- Closes the back of a welded steel kiosk cabinet and frames its service door. 200 a year, indoors.
- Datum: centre line, outer face, 20 mm above the floor; heights run up the wall, which leans forward 8 degrees.
- Side walls: inner faces 453.6 mm apart at the datum, each leaning in 3 degrees.
- Floor plate: 4 mm thick, top 74 mm above the floor, with 16 mm wide tabs at x ±80.
- Sloping back sheet: crosses the wall's outer plane at 1,307.
- Castor brake pedals pass out below, up to 61 mm above the floor.
- Door: 280 x 760, centred at 720. Its sills have 12 x 2 mm tabs at x ±152, heights 338 and 1,105.
- Port panel: 220 x 84, centred at 125, M4 screws on 206 x 68; fittings behind it fill 182 x 58.
- Two fans: x ±86, height 236, bore 76.4, 5.5 mm screws on 71.5 squares.
- Two loudspeakers on the cabinet's front, also at x ±86, go in through the fans' holes before the fans; their largest piece is 73.4 mm across its corners.
- A hand puts 100 N on the open door.

The wall has to position many things and carry modest load, so one laser-cut sheet of 1.2 mm DC01 with two bends suits it. It is welded in and powder coated with the cabinet.

The outline tapers from 449 mm at the foot to 318 mm at the top, following the side walls. Because wall and sides both lean, the 18 mm side flanges are bent to 89.6 degrees and lie flat for welding. They stop 30 mm short of each end.

The sheet starts 46 mm up, about 65 mm above the floor, which clears the brake pedals by 4 mm. Slots with 0.2 mm play all round take the tabs of floor plate and door sills, so those pieces locate themselves before welding.

The door opening leaves a 2 mm gap all round. The port opening is 186 x 62, which gives the panel 17 mm of bearing at the sides and 11 mm above and below. Its screws get 5.4 mm holes for M4 clinch nuts, since 1.2 mm is too thin to tap. The fan screws pass through 6 mm holes.

The model, in CadQuery:

```python
"""Rear wall."""

import math
import cadquery as cq

WALL_T = 1.2
SKIRT_Z = 20  # floor gap
BASE_W, BASE_D = 456, 580
TAPER = 3  # the side walls lean in
REAR_LEAN = 8  # the rear wall leans forward
WELD_GAP = 0.1
FLOOR_T = 4
GRILLE_X = 86
REAR_FOOT, REAR_LEG, REAR_LEG_SHORT = 46, 18, 30  # the wall starts above the brake pedals; its flanges stop short of its ends
TAB, TAB_PLAY, FLOOR_TAB_X = 16, 0.2, 80  # tabs and slots set the pieces for welding; the floor plate's go into the rear wall
FASCIA_D = 47.5
FOOT_Y, FOOT_Z = -365, 315  # the lower front edge of the fascia, whose back is the sloping back sheet
PANEL_LEAN, PANEL_L = 15, 839
DESK_LEAN = 45
DOOR_W = 280
DOOR_H = 760
DOOR_AT = 720
DOOR_GAP = 2
DOOR_FLOAT = 3
SILL_T = 2
SILL_TAB = 12
SILL_TAB_X = 152
FAN_X, FAN_AT = GRILLE_X, 236  # in line with the speakers, which go in through the fans' holes
PORT_AT = 125
PORT_OPENING = (186, 62)
PORT_SCREWS = (206, 68)
CLINCH_HOLE = {3: 4.2, 4: 5.4, 5: 6.4, 6: 8.7}  # of nuts and standoffs; a clinch stud's hole is its thread's size


def sin(angle):
    return math.sin(math.radians(angle))


def cos(angle):
    return math.cos(math.radians(angle))


def tan(angle):
    return math.tan(math.radians(angle))


def at(frame, x=0, y=0, z=0):
    return (frame * cq.Location((x, y, z))).toTuple()[0]


def half_width(z):
    """The cabinet's outer half width at a height."""
    return BASE_W / 2 - (z - SKIRT_Z) * tan(TAPER)


def inner_width(z):
    return half_width(z) - WALL_T / cos(TAPER)


BOTH = (-1, 1)
PANEL = cq.Location((0, FOOT_Y, FOOT_Z), (1, 0, 0), 90 - PANEL_LEAN)
KNEE_ANGLE = DESK_LEAN - PANEL_LEAN
KNEE = cq.Location((0, PANEL_L, 0), (1, 0, 0), -KNEE_ANGLE)
DESK = PANEL * KNEE
_, BACK_Y, BACK_Z = at(DESK, z=-FASCIA_D)
APEX_Z = (BASE_D / 2 + SKIRT_Z * tan(REAR_LEAN) - BACK_Y + BACK_Z * tan(DESK_LEAN)) / (tan(DESK_LEAN) + tan(REAR_LEAN)) - 2 * WELD_GAP  # height above the floor at which the rear wall meets the sloping back sheet
CASTOR_H = 70
FAN_P = 71.5
FAN_BORE = 76.4
FAN_SCREW_CLEAR = 6
BUSH_T = 1
SILL_YS = (-DOOR_H / 2 - BUSH_T, DOOR_H / 2 + BUSH_T + DOOR_FLOAT)  # the faces that the pivots stand on


def flange(a, b, t, leg, angle=90):
    """A flange turned down from the edge a to b of a sheet that lies under z = 0, to the left of that edge."""
    a, b = cq.Vector(*a), cq.Vector(*b)
    along = (b - a).normalized()
    setback = 2 * t * tan(angle / 2)

    def down(length, depth=0):
        return length * cos(angle) - depth * sin(angle), -length * sin(angle) - depth * cos(angle)

    return (
        cq.Workplane(cq.Plane(a, along.cross(cq.Vector(0, 0, 1)), along * -1))
        .moveTo(-2 * t - 2, 0)
        .lineTo(-setback, 0)
        .tangentArcPoint(down(setback), relative=False)
        .lineTo(*down(leg))
        .lineTo(*down(leg, t))
        .lineTo(*down(setback, t))
        .tangentArcPoint((-setback, -t), relative=False)
        .lineTo(-2 * t - 2, -t)
        .close()
        .extrude(-(b - a).Length)
    )


def grown(size, by):
    return size[0] + 2 * by, size[1] + 2 * by


def window(size, y, radius):
    """A cutter for an opening with rounded corners."""
    return cq.Workplane("XY", origin=(0, y, 0)).rect(*size).extrude(-WALL_T).edges("|Z").fillet(radius)


def grid(x, y, dx, dy):
    """The corners of a rectangle about a point."""
    return [(x + i * dx / 2, y + j * dy / 2) for i in BOTH for j in BOTH]


top = (APEX_Z - SKIRT_Z) / cos(REAR_LEAN) - WALL_T / tan(DESK_LEAN + REAR_LEAN)
angle = math.degrees(math.acos(sin(TAPER) * sin(REAR_LEAN)))


def edge(side, y, inset=0):
    return side * (inner_width(SKIRT_Z + y * cos(REAR_LEAN)) - inset), y


low, high = REAR_FOOT + REAR_LEG_SHORT, top - REAR_LEG_SHORT
wall = (
    cq.Workplane("XY")
    .polyline([edge(-1, REAR_FOOT), edge(1, REAR_FOOT), edge(1, top), edge(-1, top)])
    .close()
    .extrude(-WALL_T)
)
for s in BOTH:  # bend reliefs
    relief = (
        cq.Workplane("XY")
        .polyline([edge(s, low - 2, -1), edge(s, high + 2, -1), edge(s, high + 2, 4), edge(s, low - 2, 4)])
        .close()
        .extrude(-WALL_T)
    )
    wall = wall.cut(relief)

floor_slot_y = (CASTOR_H + FLOOR_T / 2 - SKIRT_Z) / cos(REAR_LEAN) + WALL_T / 2 * tan(REAR_LEAN)
wall = (
    wall.pushPoints([(s * FLOOR_TAB_X, floor_slot_y) for s in BOTH])
    .rect(*grown((TAB, FLOOR_T + WALL_T * tan(REAR_LEAN)), TAB_PLAY))
    .cutBlind(-WALL_T)
    .cut(window(grown((DOOR_W, DOOR_H), DOOR_GAP), DOOR_AT, 2))
    .pushPoints([(s * SILL_TAB_X, DOOR_AT + y + side * SILL_T / 2) for y, side in zip(SILL_YS, BOTH) for s in BOTH])
    .rect(*grown((SILL_TAB, SILL_T), TAB_PLAY))
    .cutBlind(-WALL_T)
    .cut(window(PORT_OPENING, PORT_AT, 4))
    .pushPoints(grid(0, PORT_AT, *PORT_SCREWS))
    .circle(CLINCH_HOLE[4] / 2)
    .cutBlind(-WALL_T)
    .pushPoints([(s * FAN_X, FAN_AT) for s in BOTH])
    .circle(FAN_BORE / 2)
    .cutBlind(-WALL_T)
    .pushPoints([p for s in BOTH for p in grid(s * FAN_X, FAN_AT, FAN_P, FAN_P)])
    .circle(FAN_SCREW_CLEAR / 2)
    .cutBlind(-WALL_T)
    .union(flange(edge(1, low), edge(1, high), WALL_T, REAR_LEG, angle))
    .union(flange(edge(-1, high), edge(-1, low), WALL_T, REAR_LEG, angle))
)

result = wall
```
